Between a vertical screw axis and its servo motor we need a piece that carries the motor and surrounds the coupling. Heights start at the axis's end block.

The block has a 26 mm pilot, 2 mm deep, and M3 threads at (±11, ±11). The motor face has to stand at 47 mm. It is 52 mm square, with a 40 mm pilot 2.5 mm long and four M4 screws on a 63 mm circle, put in from the motor's side. Inside turn a locknut and a jaw coupling 20 mm across, whose jaws mesh between 17 and 27 mm. The heads of its clamp screws stand out and sweep 21.8 mm. The fitter wants to see the jaws mesh.

The motor weighs about 1.2 kg, with its centre some 80 mm above its face, and is shaken sideways at 15 m/s². Its torque reaches 1.4 N·m. Screw and motor must share one axis. Annual need: 150.

At 150 a year no casting tool pays, so it is milled from square 6061 bar in two set-ups on a five-axis mill, which also reaches the sides between foot and step and the sight hole. It is then painted, with the spigot, the motor's seat, both end faces and the threads masked, since paint would use up the 0.04 mm of play at the spigot. A 25.96 mm spigot below and a 40 mm seat above centre block and motor on one axis.

The body is 30 mm square round a 23 mm bore, which leaves 1.5 mm round the coupling's hubs and 0.6 mm at the heads of their clamp screws. M3 x 30 screws hold it to the block. Their heads sit at 24 mm, at the bottom of 6 mm wells reached from the motor side before the motor goes on. Shaking gives 1.2 x 15 x (0.047 + 0.08) = 2.3 N·m at the foot, or about 52 N on each screw of the pulled pair, 22 mm from the other.

The motor flange is 7 mm thick and tapped through for M4. Below it is a 36 mm square step, 10 mm high. The foot widens to 36 mm in one direction. A 5 mm hole at 24 mm looks straight at the jaws.

CAD program (CadQuery, mm):

```python
"""Z coupling housing."""

import cadquery as cq

BELL, BELL_SIDE, BELL_FLANGE, BELL_SOLE_SIZE, BELL_BLEND = 47, 30, 7, (36, 30), 2
PILOT, BELL_HOLES = 26, (11, 11)
LEAD_IN = 0.5
SPIGOT_PLAY = 0.04
SCREW_CLEAR = 3.4
BELL_BORE, BELL_SPIGOT, BELL_SCREW, BELL_GRIP, BELL_ACCESS = 23, 2, (3, 30), 6, 6
BELL_R, BELL_SOLE, BELL_STEP, SIGHT_D, SIGHT_AT = 1.5, 1.5, (36, 10), 5, 23
FLANGE = 52
FLANGE_R = 4
MOTOR_PILOT = (40, 2.5)
MOTOR_PCD = 63
MOTOR_SCREW = (4, 12)


def rounded_block(w, h, r, z, height):
    """An upright block on the axis, with rounded corners, from z upward."""
    return (
        cq.Workplane("XY", origin=(0, 0, z))
        .rect(w, h)
        .extrude(height)
        .edges("|Z")
        .fillet(r)
    )


# the sole blends into two sides of the body
cove = (
    cq.Workplane("XY")
    .box(FLANGE, 2 * FLANGE, BELL, centered=(False, True, False))
    .edges("<X and <Z")
    .fillet(BELL_BLEND)
    .translate((BELL_SIDE / 2, 0, BELL_SOLE))
)
sole = (
    rounded_block(*BELL_SOLE_SIZE, BELL_R, 0, BELL_SOLE + BELL_BLEND)
    .cut(cove)
    .cut(cove.mirror("YZ"))
)

spigot = (
    cq.Workplane("XY")
    .circle((PILOT - SPIGOT_PLAY) / 2)
    .extrude(-(BELL_SPIGOT - 0.2))
    .faces("<Z")
    .chamfer(0.3)
)

flange_z = BELL - BELL_FLANGE
part = (
    sole.union(spigot)
    .union(rounded_block(BELL_SIDE, BELL_SIDE, BELL_R, 0, BELL))
    .union(rounded_block(FLANGE, FLANGE, FLANGE_R, flange_z, BELL_FLANGE))
    .union(rounded_block(BELL_STEP[0], BELL_STEP[0], BELL_R, flange_z - BELL_STEP[1], BELL_STEP[1]))
)

# coupling room and motor pilot
part = (
    part.faces(">Z")
    .workplane(origin=(0, 0, BELL))
    .cboreHole(BELL_BORE, MOTOR_PILOT[0], MOTOR_PILOT[1] + 0.5)
    .faces(">Z")
    .edges(cq.selectors.RadiusNthSelector(-1))
    .chamfer(LEAD_IN)
)

# motor screws
part = (
    part.faces(">Z")
    .workplane(origin=(0, 0, BELL))
    .polarArray(MOTOR_PCD / 2, 45, 360, 4)
    .hole(MOTOR_SCREW[0])
)

# block screws and screw access
grip = BELL_SCREW[1] - BELL_GRIP
part = (
    part.faces(">Z")
    .workplane(origin=(0, 0, BELL))
    .rarray(2 * BELL_HOLES[0], 2 * BELL_HOLES[1], 2, 2)
    .cboreHole(SCREW_CLEAR, BELL_ACCESS, BELL - grip)
)

# sight hole
sight = (
    cq.Workplane("XZ", origin=(0, 0, BELL - SIGHT_AT))
    .circle(SIGHT_D / 2)
    .extrude(BELL_SIDE)
)

result = part.cut(sight)
```
